- Takes the blow when a robot's vertical shaft drops to the end of its stroke, and keeps it off the screw nut that turns below. Datum: the top face of the nut's bearing flange.
- The flange is Ø78 and 6 mm thick. It lies on a housing Ø82, and six M4 screws on a 70 mm circle go through it into the housing.
- The turning nut, Ø48, stands 12 mm above the datum.
- The shaft, Ø25, slides through the middle.
- A polyurethane ring, 28 × 48 × 8, must lie with its top 25.5 mm above the datum. A collar of Ø39 on the shaft lands on it.
- Worst case: a 10 kg load falls 200 mm. That is 20 J, or about 14 kN on the ring.
- A cover leaves Ø70 free at 19 mm height.
- 600 a year, dry room.

The 14 kN has to go round the nut and into the housing, which makes this a top hat, turned from 6061-T6.

Inside it is 51 mm across and 13 mm high, so the nut turns with 1.5 mm at its side and 1 mm above. The wall is 4.5 mm thick and carries 14,000 / 785 = 18 MPa. The roof is also 4.5 mm. The load lands inside the wall and bends the roof, which a drop test has still to prove.

The buffer lies in a recess 1.5 mm deep, so it can't creep sideways. The bore is 27 mm and leaves the shaft 1 mm all round.

At the foot, a rim 3 mm thick shares the bearing's six screws, so the cap needs no threads of its own. A skirt reaches 2 mm down over the bearing's flange and centres the cap on it. The body is 60 mm across, which clears the screw heads and the cover.

The part in OpenSCAD (millimetres):

```openscad
// Stop cap. Stands still over the turning screw nut, and carries the buffer that the top collar lands on.

$fn = 180;
eps = 0.01;

STROKE = 200;
OVERTRAVEL = 2;
TOP_STOP = 4;
CLEAR_4 = 4.5;
LEAD_IN = 0.5;
HOUSING_D = 82;
HOUSING_TOP = 98.5;
STOP_CAP_D = 60;
STOP_CAP_T = 4.5;
STOP_CAP_RIM = 3;
STOP_CAP_SKIRT = 2;
STOP_CAP_LIP = 1.5;
QUILL_BUFFER = [28, 48, 8];  // bore, outside, height
QUILL_D = 25;
QUILL_L = 482;
QUILL_Z = -135;
NUT_D = 48;
NUT_FLANGE = [78, 6];
NUT_PCD = 70;
TOP_COLLAR_H = 17;
STOP_CAP_Z = HOUSING_TOP + NUT_FLANGE[1];
LOW_STOP = TOP_STOP - STROKE - 2 * OVERTRAVEL;
STOP_CAP_H = QUILL_Z + QUILL_L - TOP_COLLAR_H + LOW_STOP - QUILL_BUFFER[2] - STOP_CAP_Z;

module circle_of(count, pcd) {
    for (k = [0 : count - 1])
        rotate([0, 0, 360 * k / count])
            translate([pcd / 2, 0, 0])
                children();
}

// Revolves a section, given as [radius, z], about the upright axis.
module turned(points) {
    rotate_extrude()
        polygon(points);
}

module disc(d, z0, z1) {
    translate([0, 0, min(z0, z1)])
        cylinder(d = d, h = abs(z1 - z0));
}

// A bore with its lead-in chamfer.
module seat(d, mouth, floor_z) {
    way = sign(floor_z - mouth);
    turned([
        [0, mouth - way * eps],
        [d / 2 + LEAD_IN, mouth - way * eps],
        [d / 2 + LEAD_IN, mouth],
        [d / 2, mouth + way * LEAD_IN],
        [d / 2, floor_z],
        [0, floor_z]
    ]);
}

c = LEAD_IN;
r = STOP_CAP_D / 2;
rim = HOUSING_D / 2;
top = STOP_CAP_H + STOP_CAP_LIP;

difference() {
    turned([
        [0, -STOP_CAP_SKIRT],
        [rim - c, -STOP_CAP_SKIRT],
        [rim, c - STOP_CAP_SKIRT],
        [rim, STOP_CAP_RIM - c],
        [rim - c, STOP_CAP_RIM],
        [r + 1, STOP_CAP_RIM],
        [r, STOP_CAP_RIM + 1],
        [r, top - 1],
        [r - 1, top],
        [0, top]
    ]);
    seat(NUT_FLANGE[0] + 0.2, -STOP_CAP_SKIRT, 0);
    seat(NUT_D + 3, 0, STOP_CAP_H - STOP_CAP_T);
    seat(QUILL_BUFFER[1] + 0.2, top, STOP_CAP_H);
    disc(QUILL_D + 2, 0, top);
    circle_of(6, NUT_PCD)
        disc(CLEAR_4, -eps, STOP_CAP_RIM + eps);
}
```
